A stereo camera head needs a support on a robot's deck. Datum: the support's middle at deck level; x left, y back, z up, in mm.

- Tilt servo: axis along x at y 5.6, z 230; body x ±17.75, y −12.2 to 23.4, down to z 190.7. With its mounting angles and screws it is 44.7 wide, and is lowered in from above.
- The angles lie against a face at y −15.9, with M2.5 threads at x ±11, z 194 and 216.
- A drive disc, 22 diameter, turns on the axis from x 21.8 to 32.5.
- The swinging head's inner faces are at x ±32.5.
- Feet at both sides: M4 at y ±11, z 15 and 38. The feet's holes are clear; the threads are in a plate 6.35 thick inside each side wall.
- Compass behind: M3 on a 25 square, centred at z 100.
- Three leads with 12.4 × 7 plugs enter low and leave high, at the rear.
- Push: 30 N at z 230. Ten a year.

A closed tube holds the servo, hides the leads and resists a push from any side. I saw it from 6063-T6 box section, 60.3 × 38.1 mm with 3.175 mm walls, 220 mm long. Its inside width of 54 mm takes the 44.7 mm servo assembly; a 50 mm section with this wall would leave 43.7 mm. Outside, 2.3 mm remains to the swinging head.

The servo, 35.6 mm, is deeper than the tube's inside, 31.75 mm, so the rear wall has a window, 42 mm wide and 36 mm deep, open at the top. It also frees the servo's plug. A notch 3 mm deep in the left wall clears the drive disc.

Leads enter through a 25 mm port at z 32 and leave through a 20 mm port at z 156. Both leave room for a grommet that passes the plugs. At the lower port the push gives 30 × 198 = 5,940 N mm, little over 1 MPa. The compass holes are tapped M3; all screw holes for servo and feet are clear.

The model, in OpenSCAD:

```openscad
// Mast.

$fn = 96;
eps = 0.01;

SIDES = [1, -1];  // left, right
CLEAR_M2_5 = 2.9;  // ISO 273 medium
CLEAR_M4 = 4.5;
MAST_W = 60.325;
MAST_D = 38.1;
MAST_H = 220;
MAST_R = 4;
MAST_WALL = 3.175;
MAST_WINDOW_W = 42;  // in the rear wall, for the tilt servo
MAST_WINDOW_H = 36;
MAST_WINDOW_R = 5;
MAST_LOW_PORT = 32;  // cable holes
MAST_HIGH_PORT = 156;
BIG_PORT_D = 25;
PORT_D = 20;
MAST_SERVO_ROWS = [-14, -36];  // the four screws in its face, from the tilt axis
MAST_SERVO_X = 11;
FOOT_ROWS = [15, 38];
FOOT_HOLE_Y = 11;
COMPASS_Z = 100;
COMPASS_PITCH = 25;
SERVO_W = 35.6;
HORN_D = 22;
SERVO_FOOT_T = 3.175;
SERVO_FOOT_GAP = 0.5;
TILT_Y = -MAST_D / 2 + MAST_WALL + SERVO_FOOT_T + SERVO_FOOT_GAP + SERVO_W / 2;
TILT_Z = MAST_H + 10;
MAST_NOTCH_D = HORN_D + 4;

module rounded_rectangle(w, h, r) {
    offset(r = r) square([w - 2 * r, h - 2 * r], center = true);
}

module tube() {
    linear_extrude(MAST_H) difference() {
        rounded_rectangle(MAST_W, MAST_D, MAST_R);
        rounded_rectangle(MAST_W - 2 * MAST_WALL, MAST_D - 2 * MAST_WALL, MAST_R - MAST_WALL);
    }
}

module rear_openings() {
    translate([0, MAST_H]) rounded_rectangle(MAST_WINDOW_W, 2 * MAST_WINDOW_H, MAST_WINDOW_R);
    translate([0, MAST_LOW_PORT]) circle(d = BIG_PORT_D);
    translate([0, MAST_HIGH_PORT]) circle(d = PORT_D);
    for (a = SIDES, b = SIDES)
        translate([a * COMPASS_PITCH / 2, COMPASS_Z + b * COMPASS_PITCH / 2])
            circle(r = 1.5);  // M3
}

difference() {
    tube();

    // rear wall
    translate([0, MAST_D / 2 + eps, 0])
        rotate([90, 0, 0])
            linear_extrude(MAST_WALL + 2 * eps) rear_openings();

    // room for the drive disc
    translate([MAST_W / 2 - MAST_WALL - eps, TILT_Y, TILT_Z])
        rotate([0, 90, 0])
            cylinder(d = MAST_NOTCH_D, h = MAST_WALL + 2 * eps);

    // servo screws, in the front wall
    for (s = SIDES, z = MAST_SERVO_ROWS)
        translate([s * MAST_SERVO_X, -MAST_D / 2 - eps, TILT_Z + z])
            rotate([-90, 0, 0])
                cylinder(d = CLEAR_M2_5, h = MAST_WALL + 2 * eps);

    // foot screws, through both side walls
    for (s = SIDES, z = FOOT_ROWS)
        translate([0, s * FOOT_HOLE_Y, z])
            rotate([0, 90, 0])
                cylinder(d = CLEAR_M4, h = MAST_W + 2 * eps, center = true);
}
```
